- It carries all upper panels of a switchboard of five cubicles, each 550 wide, and closes the top of the instrument room behind them.
- Datum: front left corner of the cubicles on the ground; x right, y back, z up.
- Cubicles: fronts at y 0; pilot holes at z 1290 and 1825, 12 mm right of each cubicle's left side and at x 2738. Each cubicle may stand 2.5 off in x. Roofs begin at y 100.5, z 1850.
- Panel seams: x 0, 250, 700, 1212.5, 1725, 2237.5, 2750. Instruments reach back through the frame.
- Five fascias (not the first panel), z 1265 to 1643: hooks 12 x 1.9 at both edges, 50 and 350 right of the seam, sliding 4 sideways; one screw each, 24 right at z 1292.
- Doors: hinge lugs at z 1648 to 1653 and 1794 to 1799; on the first, 1267 to 1272 and 1794 to 1799. Their latches catch behind the frame: cams 18 wide, 94 right of the seam, reach down to z 1655; on the first, one 13 wide at z 1599 reaches left to x 5.
- Trip levers pass at x 1853 and 2366, z 1275 to 1295.
- Headers are screwed on top, at 27 and 73% of each panel's width, y 25.
- Load about 40 kg (1.6 m² at 25 kg/m²). Damp room. 100 a year.

The panel seams don't fall on the cubicle seams, so panels hung from single cubicles would show every error between them. One frame, 2,750 mm long, gives all six panels a common face. It is 1.9 mm steel sheet, laser-cut, with a single fold, and powder-coated after its lugs are welded on.

The fold at the top reaches 100 mm back. It roofs the instrument room, stiffens the long sheet and takes the headers' screws.

Eleven windows let the instruments through. Between panels 24 mm of sheet is left. The cross strip from z 1632 to 1665 is there for the lower hinge lugs, the fascias' upper hooks and five doors' latches, which catch 10 mm of it; the strip above z 1788 carries the upper lugs. The first door's latch catches 7 mm of the 12 mm strip at the left end.

Twelve screws hold the frame; the panels load them with about 40 x 9.81 / 12 = 33 N each. Their holes are slots, 5.5 mm high with 2.5 mm of play to each side, so a cubicle that stands off its place can still be screwed on. The hook slots are 17.2 mm long: 12 for the hook, 4 for its slide and the rest clearance.

The model, in FreeCAD:

```python
"""Front frame. It runs before all five cubicles and carries the six upper panels."""

import FreeCAD as App
import Part
from FreeCAD import Vector
from math import cos, radians, sin


def polar(radius, angle, about=(0, 0)):
    return about[0] + radius * cos(radians(angle)), about[1] + radius * sin(radians(angle))


T = 1.9  # 2 mm sheet
SCREW_HOLE = 5.5
SCREW_PILOT = 3.8
BAYS = "ABCDE"
FUSED = "DE"
WIDTH = 550
HEIGHT = 1850
LENGTH = WIDTH * len(BAYS)
BAY_X = {bay: k * WIDTH for k, bay in enumerate(BAYS)}
LIP_HOLE = 12
WALL_Y = 100
FLOAT = 2.5
METER_W, INCOMER_W = 250, 450
FEEDER_W = (LENGTH - METER_W - INCOMER_W) / 4
SEAMS = [0, METER_W, *(METER_W + INCOMER_W + k * FEEDER_W for k in range(5))]
PANELS = list(zip(SEAMS, SEAMS[1:]))
PANEL_X = dict(zip(BAYS, SEAMS[1:]))
FASCIA_Z = 1265
FASCIA_TOP = 1643
MULLION, WINDOW_ZS = 12, ((1305, 1632), (1665, 1788))
FRAME_SCREW_ZS, HEADER_SCREWS, HEADER_SCREW_Y = (1290, 1825), (0.27, 0.73), 25
HOOK_W, HOOK_SLIDE = 12, 4
HOOKS = [(x, z) for x in (50, 350) for z in (FASCIA_Z, FASCIA_TOP - T)]
FASCIA_SCREW = (24, 1292)
SOCKET = (80, 1388)  # the switch spindle on its fascia
CENTRES = 90
SLANT = 60
SWITCH_AT = polar(CENTRES, SLANT + 180)
AXIS_X, AXIS_Z = SOCKET[0] - SWITCH_AT[0], SOCKET[1] - SWITCH_AT[1]
TRIP_AT = (-95, -166)
HAND_TRIP_X = 98.5
HAND_TRIP_Z = -24
FRAME_SCREWS = [(x, z) for x in (*(x + LIP_HOLE for x in BAY_X.values()), LENGTH - LIP_HOLE) for z in FRAME_SCREW_ZS]


def header_screws(x0, x1):
    return [Vector(x0 + (x1 - x0) * share, HEADER_SCREW_Y, HEIGHT - 2 * T) for share in HEADER_SCREWS]


def block(x0, x1, y0, y1, z0, z1):
    return Part.makeBox(x1 - x0, y1 - y0, z1 - z0, Vector(x0, y0, z0))


def pad(x0, x1, z0, z1, radius):
    """A rectangle with round corners, extruded through the front sheet."""
    body = block(x0, x1, -2 * T, T, z0, z1)
    return body.makeFillet(radius, [e for e in body.Edges if e.BoundBox.YLength > T])


def disc(x, z, diameter):
    return Part.makeCylinder(diameter / 2, 3 * T, Vector(x, -2 * T, z), Vector(0, 1, 0))


def slot(x, z, diameter, play):
    """A hole that is drawn out by that play to each side, along x."""
    r, y = diameter / 2, -2 * T
    a, b = Vector(x - play, y, z - r), Vector(x + play, y, z - r)
    c, d = Vector(x + play, y, z + r), Vector(x - play, y, z + r)
    outline = Part.Wire([
        Part.LineSegment(a, b).toShape(),
        Part.Arc(b, Vector(x + play + r, y, z), c).toShape(),
        Part.LineSegment(c, d).toShape(),
        Part.Arc(d, Vector(x - play - r, y, z), a).toShape(),
    ])
    return Part.Face(outline).extrude(Vector(0, 3 * T, 0))


def tray(length, z0, z1, depth):
    """A front sheet with a flange back from its top edge to that depth, bent at a radius of T."""
    bend = 2 * T
    centre = (bend - T, z1 - bend)
    points = [Vector(0, y, z) for y, z in (
        (-T, z0), (-T, z1 - bend), polar(bend, 135, centre), (bend - T, z1), (depth, z1),
        (depth, z1 - T), (bend - T, z1 - T), polar(T, 135, centre), (0, z1 - bend), (0, z0),
    )]
    outline = Part.Wire([
        Part.LineSegment(points[0], points[1]).toShape(),
        Part.Arc(*points[1:4]).toShape(),
        Part.LineSegment(points[3], points[4]).toShape(),
        Part.LineSegment(points[4], points[5]).toShape(),
        Part.LineSegment(points[5], points[6]).toShape(),
        Part.Arc(*points[6:9]).toShape(),
        Part.LineSegment(points[8], points[9]).toShape(),
        Part.LineSegment(points[9], points[0]).toShape(),
    ])
    return Part.Face(outline).extrude(Vector(length, 0, 0))


def hand_trip_slot(x0=0):
    """For the trip lever of the panel that begins at x0; the fascia slides off its hooks past it."""
    x, z = x0 + AXIS_X + TRIP_AT[0] + HAND_TRIP_X, AXIS_Z + TRIP_AT[1] + HAND_TRIP_Z
    return pad(x - 2 - HOOK_SLIDE - FLOAT, x + 4 + FLOAT, z - 1, z + 19, 1)


frame = tray(LENGTH, FASCIA_Z - 5, HEIGHT, WALL_Y)
cuts = [pad(MULLION, METER_W - MULLION, WINDOW_ZS[0][0], WINDOW_ZS[1][1], 4)]
for x0, x1 in PANELS[1:]:
    for z0, z1 in WINDOW_ZS:
        cuts.append(pad(x0 + MULLION, x1 - MULLION, z0, z1, 4))
    for x, z in HOOKS:
        cuts.append(block(x0 + x - 0.2, x0 + x + HOOK_W + HOOK_SLIDE + 1, -2 * T, T, z - 0.15, z + T + 0.8))
    cuts.append(disc(x0 + FASCIA_SCREW[0], FASCIA_SCREW[1], SCREW_PILOT))
for bay in FUSED:
    cuts.append(hand_trip_slot(PANEL_X[bay]))
for x, z in FRAME_SCREWS:
    cuts.append(slot(x, z, SCREW_HOLE, FLOAT))
for panel in PANELS:
    for at in header_screws(*panel):
        cuts.append(Part.makeCylinder(SCREW_PILOT / 2, 3 * T, at))

result = frame.cut(cuts)
Part.show(result)
```
